One of three identical power terminals needs a solderable landing on a ceramic plate. Its load current enters the terminal's foot from above, so the landing only holds the foot and cools it.

From the plate's centre, with x across and y along: the foot is flat from x = −5.8 to −1.4 and spans y = ±3.75. Beyond x = −1.4 it curves upward. The plate's edge is at x = −7.2. Copper of another pole begins at x = 1 and at y = −5, and of a third pole at y = 5. Stay 1 mm from both and at least 1 mm from the edge; gel covers everything.

The other two terminals stand on copper 0.3 mm thick, and all three tops must finish at one height. Brazed to the ceramic, soldered above. 100,000 a year.

Equal terminals need equal landings, so the thickness follows the other two: 0.3 mm. Oxygen-free copper takes both the braze and the solder and spreads the foot's heat into the ceramic.

The outline is a plain rectangle, x −6 to 0 and y −4 to 4. It extends 0.25 mm past the foot on each side and 0.2 mm past its toe. On the side where the foot curves upward it continues 1.4 mm beyond the flat, which leaves room for a solder fillet under the bend. The gaps to the neighbouring copper are then 1 mm on all three sides, and 1.2 mm of ceramic stays bare at the edge.

It is blanked from foil with 0.5 mm corner radii and left unplated.

The part in CadQuery (millimetres):

```python
"""Cathode track."""

import cadquery as cq

CERAMIC_W = 14.4
FOIL_T = 0.3
MARGIN = 1.2
TRACK_R = 0.5
FOIL_X = CERAMIC_W / 2 - MARGIN
ISLAND_X, ISLAND_Y = 0, 4  # inner edge and half length of the cathode track

result = (
    cq.Workplane("XY")
    .center((ISLAND_X - FOIL_X) / 2, 0)
    .rect(ISLAND_X + FOIL_X, 2 * ISLAND_Y)
    .extrude(FOIL_T)
    .edges("|Z")
    .fillet(TRACK_R)
)
```
